A drone's splayed leg pushes hard on a small patch of its thin hub, and this part spreads that load. It lies flat under the hub's lower plate. Measure x outward from the craft's centre, y across.

M3 screws come down through it into the leg's bracket at x 93.7 and 106.7, y ±17.5. The leg tube itself butts on its underside, on an oval 28 x 25 mm centred at x 98.2. Farther out, M3 screws of the arm's hinge pass at x 130.5 and 147.5, y ±16.3. There is room from x 76, at the battery bay, to x 153, where the folding arm's heel sweeps past.

In a 3 g landing the skid pushes up with 187 N, 169 mm outboard of the leg's head. 300 a year; grass and gravel.

The landing puts 187 x 169 = 31.6 N m into the bracket, whose screw rows are only 13 mm apart. The hub plate alone would take that in one spot. So this plate runs on outward to the hinge's screws, 24 to 54 mm beyond the bracket's, and brings the stiff hinge into the load path.

It is 3 mm 6061-T6, from x 80 to 151.5. It is about 44 mm wide at the inner end, which covers the bracket, and widens to 60 mm round the hinge. I estimate about 180 MPa at the worst place, against a yield of 240; that should be tested.

The plate stays closed over the leg's oval, so the tube butts on solid metal and needs no cap. All eight screw holes are 3.4 mm. There is a 12 x 4 mm slot between the hinge's screws. A flat outline with round holes is a plain laser job, then tumbled and anodised.

CAD program (CadQuery, mm):

```python
"""Leg plate."""

import math
import cadquery as cq

CLEAR = {2.5: 2.9, 3: 3.4, 4: 4.3, 5: 5.3}
HUB_Z = 373
PIVOT_R = 158
FORK_SCREWS = [(x, y) for x in (-27.5, -10.5) for y in (-16.3, 16.3)]
TRACK = 565  # over the feet
FOOT_D = 30
SKID_X = (TRACK - FOOT_D) / 2
SKID_Z = FOOT_D / 2
SPLAY, LEG_PLATE_T = 25.5, 3
LEG_TOP = HUB_Z - LEG_PLATE_T
LEG_L = (LEG_TOP - SKID_Z) / math.cos(math.radians(SPLAY))
LEG_X = SKID_X - LEG_L * math.sin(math.radians(SPLAY))
LEG_PLATE = [(80, 22), (116, 24), (124, 30), (151.5, 30)]
LEG_SLOT, LEG_SLOT_X = (12, 4), 136
LEG_SCREWS = [(x, y) for x in (-4.5, 8.5) for y in (-17.5, 17.5)]

FORK_HOLES = [(PIVOT_R + x, y) for x, y in FORK_SCREWS]
LEG_HOLES = [(LEG_X + x, y) for x, y in LEG_SCREWS]

plate = (
    cq.Workplane("XY")
    .polyline([(x, -y) for x, y in LEG_PLATE] + LEG_PLATE[::-1])
    .close()
    .extrude(LEG_PLATE_T)
    .edges("|Z")
    .fillet(4)
    .faces(">Z")
    .workplane(origin=(0, 0, 0))
    .pushPoints(FORK_HOLES + LEG_HOLES)
    .hole(CLEAR[3])
    .faces(">Z")
    .workplane(origin=(LEG_SLOT_X, 0, 0))
    .slot2D(*LEG_SLOT)
    .cutThruAll()
)

result = plate
```
